- Left cheek of a carriage on which a grill slides and tilts.
- Datum: centre of the front ball bush, on the guide rod's axis; y rearward, z up.
- Two bush housings bolt to its inner face at y 0 and y 111.1. Each has four M6 threads, 12 mm deep, on a 40 mm square.
- The grill hangs on a pivot with a 10 mm shoulder at y 89, z 139.
- The underside of the grill's floor passes over the cheek at z 160 and tilts about the pivot by up to 10°.
- A cross tie, 31.75 mm square, meets the inner face at y 55, z 39.
- Frame tubes pass below; their tops are at z −29.2.
- The pivot carries up to 350 N downward.
- Warm, greasy surroundings.
- 150 a year.

All the interfaces lie in one plane, so the cheek is a flat plate: 6.35 mm 304, laser-cut, with the holes drilled afterwards.

The lower part is a band behind the two bushes, with 6.6 mm holes for their M6 screws. Its bottom edge is at z −27, which leaves 2.2 mm above the frame tubes and 3.7 mm of metal under the lowest holes. A screw 16 mm long still gets almost 10 mm of thread behind this plate.

From the band an upright, 42 mm wide, rises to the pivot. The hole is 10.3 mm, so the 10 mm shoulder turns freely. The bearing pressure is 350 / (10 × 6.35) = 5.5 MPa, and about 12 mm of metal remains above the hole. The top, with its corners clipped, stays 4 mm below the grill's floor when that is level, and over 2 mm at full tilt. The pivot stands between the bushes in y, so both are pressed down and neither lifts. The tie is welded on where the band narrows into the upright.

CAD program (build123d, mm):

```python
"""Left side, drawn where it sits in the machine: x to the right, y to the rear, z up from the floor.
The brief's datum, the centre of the front bush, is at x -272.65, y 125.94, z 121."""

import functools
import math
from build123d import *

P6 = 6.35
PITCH = {3: 0.5, 4: 0.7, 5: 0.8, 6: 1, 8: 1.25, 10: 1.5, 12: 1.75}
CLEARANCE = {3: 3.4, 4: 4.5, 4.2: 4.5, 5: 5.5, 6: 6.6, 8: 9}
PILOT = 3.3
CAP_HEAD = {3: 5.5, 4: 7, 5: 8.5, 6: 10, 8: 13}  # ISO 4762
BUTTON_HEAD = {3: 5.7, 4: 7.6, 5: 9.5, 6: 10.5}  # ISO 7380
KEY_AF = {3: 2.5, 4: 3, 5: 4, 6: 5, 8: 6}
CAP = "ISO4762"
BUTTON = "ISO7380"
TAPPING = "TAPPING"
SUNK = "ISO10642"
DOG = "ISO4028"
SHOULDER = "ISO7379"
PEG = "PEG"
SHOULDERS = {SHOULDER: (6.5, 10, 10, 4.5), PEG: (5, 2.5, 9, 2)}  # diameter and length of the shoulder, and of the head
RIGHT = (1, 0, 0)
LEFT = (-1, 0, 0)
UP = (0, 0, 1)
GRILL_TRAVEL = 150
CROSS_Y = (93, 420)
ROD_Z = 121
RODS_X = (-272.65, 303)
BUSH_H = 21
ROD_BLOCK = (31.75, 15.875, 50)
BUSH_L = 50
BUSHES_Y = (CROSS_Y[0] + (ROD_BLOCK[1] + BUSH_L) / 2, CROSS_Y[1] - (ROD_BLOCK[1] + BUSH_L) / 2 - GRILL_TRAVEL)
CHEEKS_X = (RODS_X[0] - BUSH_H, RODS_X[1] + BUSH_H)  # inner faces of the carriage's sides
TILT_AT = (215, 260)


def at_x(x):
    return Plane.YZ.offset(x)


def at_z(z):
    return Plane.XY.offset(z)


def pointing(point, way, across=None):
    """A place whose z axis points that way."""
    return Location(Plane(point, x_dir=across, z_dir=way))


def polar(radius, degrees):
    return radius * math.cos(math.radians(degrees)), radius * math.sin(math.radians(degrees))


def grid(dx, dy, x=0, y=0):
    return [(x + i * dx / 2, y + j * dy / 2) for i in (-1, 1) for j in (-1, 1)]


def pegs(plane, points, d, length, mode=Mode.ADD):
    """Cylinders that stand on a plane."""
    with Locations(*[plane.location * Pos(u, v, length / 2) for u, v in points]):
        Cylinder(d / 2, abs(length), mode=mode)


def holes(plane, points, d, depth):
    pegs(plane, points, d, depth, Mode.SUBTRACT)


def slab(plane, points, thickness, radius=0, mode=Mode.ADD):
    """An outline on a plane, extruded."""
    with BuildSketch(plane) as outline:
        Polygon(*points, align=None)
        if radius:
            fillet(outline.vertices(), radius)
    extrude(outline.sketch, thickness, dir=plane.z_dir, mode=mode)


def slots(plane, points, length, width, depth, angle=0):
    with BuildSketch(plane) as outline:
        with Locations(*points):
            SlotOverall(length, width, rotation=angle)
    extrude(outline.sketch, depth, dir=plane.z_dir, mode=Mode.SUBTRACT)


def hexagon(across, z0, z1, mode=Mode.ADD):
    slab(at_z(z0), [polar(across / math.sqrt(3), 60 * k) for k in range(6)], z1 - z0, mode=mode)


def chamfered(profile):
    """The corners of a half section (r, z); a third number breaks that corner."""
    corners = []
    for k, corner in enumerate(profile):
        if len(corner) == 2:
            corners.append(corner)
            continue
        for other in (profile[k - 1], profile[(k + 1) % len(profile)]):
            share = corner[2] / math.dist(corner[:2], other[:2])
            corners.append(tuple(a + (b - a) * share for a, b in zip(corner[:2], other[:2])))
    return corners


def turned(profile):
    with BuildSketch(Plane.XZ) as half:
        Polygon(*chamfered(profile), align=None)
    revolve(half.sketch, Axis.Z)


class Screws:
    """Like screws: the points under their heads and the ways they go in, in each of the frames."""

    def __init__(self, name, kind, d, length, points, way, frames=(Location(),)):
        ways = way if isinstance(way, list) else [way] * len(points)
        self.name, self.kind, self.d, self.length = name, kind, d, length
        self.own = [pointing(p, -Vector(w)) for p, w in zip(points, ways)]
        self.places = [frame * place for frame in frames for place in self.own]
        self.names = [f"{name}-{k + 1}" for k in range(len(self.places))]
        self.bought = f"{kind} {'' if kind == TAPPING else 'M'}{d}x{length}"

    def copies(self):
        return [place * make_screw(self.kind, self.d, self.length) for place in self.places]

    def bore(self, d, depth, own):
        with Locations(*[place * Pos(0, 0, (0.2 - depth) / 2) for place in (self.own if own else self.places)]):
            Cylinder(d / 2, depth + 0.2, mode=Mode.SUBTRACT)

    def clear(self, own=False):
        self.bore(CLEARANCE[self.d], self.length, own)

    def tap(self, depth=None, own=False):
        self.bore(PILOT if self.kind == TAPPING else self.d, depth or self.length + 1, own)

    def tap_blind(self, own=False):
        self.bore(self.d - PITCH[self.d], self.length + 4 * PITCH[self.d], own)
        self.bore(self.d, self.length + 2 * PITCH[self.d], own)

    def steps(self, frame=None, travel=0):
        """Steps of assembly: one for each direction that the screws come from."""
        ways = {}
        for k, place in enumerate(self.places):
            if frame in (None, k // len(self.own)):
                ways.setdefault(tuple(round(v, 5) + 0.0 for v in place.z_axis.direction), []).append(self.names[k])
        return [{"put": names, "from": way, "travel": travel or self.length + 4} for way, names in ways.items()]


BUSHES = [pointing((x, y, ROD_Z), way, UP) for x, way in zip(CHEEKS_X, (RIGHT, LEFT)) for y in BUSHES_Y]


def lifted(points, z):
    return [(x, y, z) for x, y in points]


BUSH_SCREWS = Screws("Bush screw", BUTTON, 6, 16, lifted(grid(40, 40), -P6), UP, BUSHES)


def carriage_side(x, rear):
    y, z = TILT_AT
    front = [(y + 21, z + 7), (y + 11, z + 17), (y - 11, z + 17), (y - 21, z + 7), (y - 21, 186), (160, 186), (140, 149), (98, 149), (98, 94), (266, 94)]
    slab(at_x(x), front + rear, P6, 4)
    BUSH_SCREWS.clear()
    holes(at_x(x), [TILT_AT], 10.3, P6)


@functools.cache
def make_screw(kind, d, length):
    r = d / 2
    shank = [(0, -length), (0.4, -length), (r, 3.4 - length)] if kind == TAPPING else [(0, -length), (r, -length, 0.6 * PITCH[d])]
    with BuildPart() as part:
        if kind == TAPPING:
            turned(shank + [(r, 0), (4, 0), (4, 2), (2.6, 3.49), (0, 3.49)])
            for angle in (0, 90):
                slots(at_z(3.49), [(0, 0)], 4.4, 0.9, -1.8, angle)
        elif kind == CAP:
            turned(shank + [(r, 0), (CAP_HEAD[d] / 2, 0), (CAP_HEAD[d] / 2, d, 0.1 * d), (0, d)])
            hexagon(KEY_AF[d], 0.45 * d, d, Mode.SUBTRACT)
        elif kind == BUTTON:
            rim, top = BUTTON_HEAD[d] / 2, 0.55 * d
            with BuildSketch(Plane.XZ):
                with BuildLine():
                    Polyline((0.4 * d, top), (0, top), (0, -length), (r - 0.6 * PITCH[d], -length), (r, 0.6 * PITCH[d] - length), (r, 0), (rim, 0), (rim, 0.08 * d))
                    RadiusArc((rim, 0.08 * d), (0.4 * d, top), -1.1 * d)
                make_face()
            revolve(axis=Axis.Z)
            hexagon(0.6 * d, 0.2 * d, top, Mode.SUBTRACT)
        elif kind == SUNK:
            turned(shank + [(r, -0.62 * d), (1.12 * d, 0), (0, 0)])
            hexagon(4, -0.4 * d, 0, Mode.SUBTRACT)
        elif kind in SHOULDERS:
            pin, long, head, high = SHOULDERS[kind]
            turned(shank + [(r, 0), (pin / 2, 0), (pin / 2, long), (head / 2, long), (head / 2, long + high, 0.4), (0, long + high)])
            hexagon(0.6 * d, long + high - 2, long + high, Mode.SUBTRACT)
        else:
            turned(([(0, -length), (d / 3, -length, 0.3), (d / 3, r - length), (r, r - length)] if kind == DOG else shank) + [(r, 0), (0, 0)])
            hexagon(d / 2, -0.4 * d, 0, Mode.SUBTRACT)
    return part.part


with BuildPart() as part:
    carriage_side(CHEEKS_X[0] - P6, [(266, 149), (TILT_AT[0] + 21, 186)])

result = part.part
```
